The right wing of our drone needs a hard inner end where it meets the fuselage. In mm: y outboard from the aircraft's centreline, x aft and z up from the leading edge. The part fills y 75 to 89 and follows the wing section, NACA 4412 with a 214 chord and 2.6 degrees of incidence. The light wing skin is attached at y 89.

Two carbon tubes slide through it: 16 diameter at x 62, z 5.3, and 8 at x 125, z 2.2. Two flat bars, 12 × 3, enter from the fuselage at x 28, z 3.4 and x 170, z −2.8; an M3 screw from above enters each at y 82. A connector 38 × 11 and 12 deep sits at x 95, z 4, its body flush with the inner face and its nose 4.7 proud of it.

In hover the wing twists with 4 N m. Pulling on the wing puts 50 N on each screw. The wing comes off after every job. 60 a year.

Repeated sliding and screwing would wear a foamed skin, so this rib is PETG, printed flat with the tube bores upright, which keeps them round.

The face towards the fuselage is a 2.1 mm plate; behind it the rib is hollow, with a 1.6 mm skin. Sleeves and webs of 1.2 mm hold the tubes, whose bores are 0.3 mm over size so that the wing slides by hand. The tubes are 63 mm apart, so the 4 N m twist becomes 63 N on each; on the smaller one that is 63 / (8 × 14) = 0.6 MPa.

Around each flat bar stands a block 16 mm wide. The screw head sinks into a 7 mm recess and clamps 2 mm of plastic onto the bar. A 50 N pull bears there with 50 / (3 × 2) = 8 MPa, well within PETG. The connector has its own walled pocket with 0.1 mm for glue.

The model, in FreeCAD:

```python
"""Root rib right.

Here x runs forward from the leading edge, so places aft of it are negative, and y runs to the left:
the rib is drawn for the left wing and mirrored to negative y.
"""

import math
import FreeCAD as App
import Part
from FreeCAD import Vector

TUBE_PLAY = 0.3  # printed bore over a carbon tube
GLUE_GAP = 0.1
LEAD_IN = 0.4
M3_CLEAR = 3.4
HALF_SPAN = 1010.5
ROOT_CHORD, TIP_CHORD = 220, 145
THICKNESS, CAMBER, CAMBER_AT = 0.12, 0.04, 0.4  # NACA 4412
ROOT_INCIDENCE, TIP_INCIDENCE = 2.8, 0.2
TRAILING_EDGE = 1
RIB = 1.2  # two beads
HARD_SKIN = 1.6
ROOT_Y, ROOT_RIB_W = 75, 14
MAIN_JOINER = (-62, 5.3, 16, 14)
REAR_JOINER = (-125, 2.2, 8, 6)
TIES = [(-28, 3.4), (-170, -2.8)]
TIE_W = 12
TIE_T = 3
TIE_SCREW_Y = 82
TIE_COVER = 2
WIRE_X = -95
WIRE_Z = 4
ROOT_PLUG = (38, 12, 11)  # the connector's length along the chord, depth and height; no maker's sizes are known


def block(x, y, z):
    """A block between two values on each axis."""
    return Part.makeBox(x[1] - x[0], y[1] - y[0], z[1] - z[0], Vector(x[0], y[0], z[0]))


def cone(a, b, d_a, d_b=None):
    """A cylinder from point a to point b, or a cone if it has two diameters."""
    a, b = Vector(*a), Vector(*b)
    if d_b is None:
        return Part.makeCylinder(d_a / 2, (b - a).Length, a, b - a)
    return Part.makeCone(d_a / 2, d_b / 2, (b - a).Length, a, b - a)


def cut_each(shape, tools):
    """Cuts the tools from the shape one after another."""
    for tool in tools:
        shape = shape.cut(tool)
    return shape.removeSplitter()


def span_bore(x, z, y, d):
    """A bore along the span with a lead-in at its first end."""
    return [
        cone((x, y[0], z), (x, y[1], z), d),
        cone((x, y[0], z), (x, y[0] + math.copysign(LEAD_IN, y[1] - y[0]), z), d + 2 * LEAD_IN, d),
    ]


def wing_station(y):
    share = y / HALF_SPAN
    return (y, 0, ROOT_CHORD + (TIP_CHORD - ROOT_CHORD) * share, THICKNESS, CAMBER, ROOT_INCIDENCE + (TIP_INCIDENCE - ROOT_INCIDENCE) * share, 0)


def foil_point(station, t):
    """The NACA four-digit outline: t is the root of the share of the chord, negative on the underside."""
    y, lead, chord, thickness, camber, incidence, rise = station
    u = t * t
    half = 5 * thickness * chord * (0.2969 * abs(t) - 0.126 * u - 0.3516 * u**2 + 0.2843 * u**3 - 0.1036 * u**4) + TRAILING_EDGE * u / 2
    mean = camber * chord * (1 - ((u - CAMBER_AT) / (CAMBER_AT if u < CAMBER_AT else 1 - CAMBER_AT)) ** 2)
    return Vector(lead - u * chord, y, rise + mean - u * chord * math.tan(math.radians(incidence)) + math.copysign(half, t))


def spline(points, first, last):
    """A cubic spline through the points at parameters 0, 1, 2..., with the full end derivatives given."""
    n = len(points) - 1
    slopes = [first] + [(points[k + 1] - points[k - 1]) * 0.5 for k in range(1, n)] + [last]
    # equal curvature on both sides of each inner point; each sweep shrinks the error at least fourfold
    for _ in range(40):
        for k in range(1, n):
            slopes[k] = ((points[k + 1] - points[k - 1]) * 3 - slopes[k - 1] - slopes[k + 1]) * 0.25
    after = [p + s * (1 / 3) for p, s in zip(points, slopes)]
    before = [p - s * (1 / 3) for p, s in zip(points, slopes)]
    poles = [points[0], after[0]]
    poles += [after[k] * 2 - before[k + 1] for k in range(1, n)]
    poles += [before[n], points[n]]
    curve = Part.BSplineCurve()
    curve.buildFromPolesMultsKnots(poles, [4] + [1] * (n - 1) + [4], [float(k) for k in range(n + 1)], False, 3)
    return curve


def foil_sides(station, wall, start, steps):
    """Top and underside from start to the trailing edge, or the inside of a skin of that wall."""
    end = 1
    while wall and (foil_point(station, end) - foil_point(station, -end)).z < 2 * wall + TRAILING_EDGE:
        end -= 0.0005

    def inset(t):
        way = foil_point(station, t + 1e-5) - foil_point(station, t - 1e-5)
        way.normalize()
        return foil_point(station, t) + Vector(-way.z, 0, way.x) * wall

    sides = []
    for side in (1, -1):
        step = side * (end - start) / steps
        places = [side * start + k * step for k in range(steps + 1)]
        ways = [(inset(t + 1e-3) - inset(t - 1e-3)) * (step / 2e-3) for t in (places[0], places[-1])]
        sides.append(spline([inset(t) for t in places], ways[0], ways[1]))
    return sides


def foil(station, wall=0):
    top, under = foil_sides(station, wall, 0, 8)
    back = Part.LineSegment(top.EndPoint, under.EndPoint)
    return Part.Wire([top.toShape(), back.toShape(), under.toShape()])


def panel(station, y0, y1, wall=0):
    return Part.makeLoft([foil(station(y), wall) for y in (y0, y1)], True, True)


def tube_web(tube, y0, y1, wall):
    """Leaves a shear web and a sleeve for a carbon tube standing in a section's hollow."""
    x, z, d = tube[0], tube[1], tube[2] + TUBE_PLAY + 2 * wall
    return [
        block((x - wall / 2, x + wall / 2), (y0 - 1, y1 + 1), (-30, 30)),
        cone((x, y0 - 1, z), (x, y1 + 1, z), d),
    ]


def tube_bore(tube, y0, y1):
    return span_bore(tube[0], tube[1], (y0, y1), tube[2] + TUBE_PLAY)


INNER_Y = ROOT_Y + ROOT_RIB_W


def tie_slot(tie, y):
    x, z = tie
    return block((x - TIE_W / 2 - 0.15, x + TIE_W / 2 + 0.15), y, (z - TIE_T / 2 - 0.25, z + TIE_T / 2 + 0.05))


def plug_room(y, grow):
    return block((WIRE_X - ROOT_PLUG[0] / 2 - grow, WIRE_X + ROOT_PLUG[0] / 2 + grow), y, (WIRE_Z - ROOT_PLUG[2] / 2 - grow, WIRE_Z + ROOT_PLUG[2] / 2 + grow))


def make_root_rib_left():
    kept = []
    for tube in (MAIN_JOINER, REAR_JOINER):
        kept += tube_web(tube, ROOT_Y, INNER_Y + 1, RIB)
    for x, z in TIES:
        kept.append(block((x - 8, x + 8), (ROOT_Y, INNER_Y + 2), (z - 6, 30)))
    kept.append(plug_room((ROOT_Y, ROOT_Y + ROOT_PLUG[1]), RIB))
    hollow = cut_each(panel(wing_station, ROOT_Y + 2.1, INNER_Y + 1, HARD_SKIN), kept)

    cuts = [hollow]
    for tube in (MAIN_JOINER, REAR_JOINER):
        cuts += tube_bore(tube, ROOT_Y, INNER_Y + 1)
    cuts.append(plug_room((ROOT_Y - 1, INNER_Y + 1), GLUE_GAP))
    for x, z in TIES:
        cuts.append(tie_slot((x, z), (ROOT_Y - 1, INNER_Y + 1)))
        cuts.append(cone((x, TIE_SCREW_Y, z - 3.4), (x, TIE_SCREW_Y, 30), M3_CLEAR))
        cuts.append(cone((x, TIE_SCREW_Y, z + TIE_T / 2 + TIE_COVER), (x, TIE_SCREW_Y, 30), 7))
    return cut_each(panel(wing_station, ROOT_Y, INNER_Y), cuts)


part = make_root_rib_left()

result = part.mirror(Vector(0, 0, 0), Vector(0, 1, 0))
Part.show(result)
```
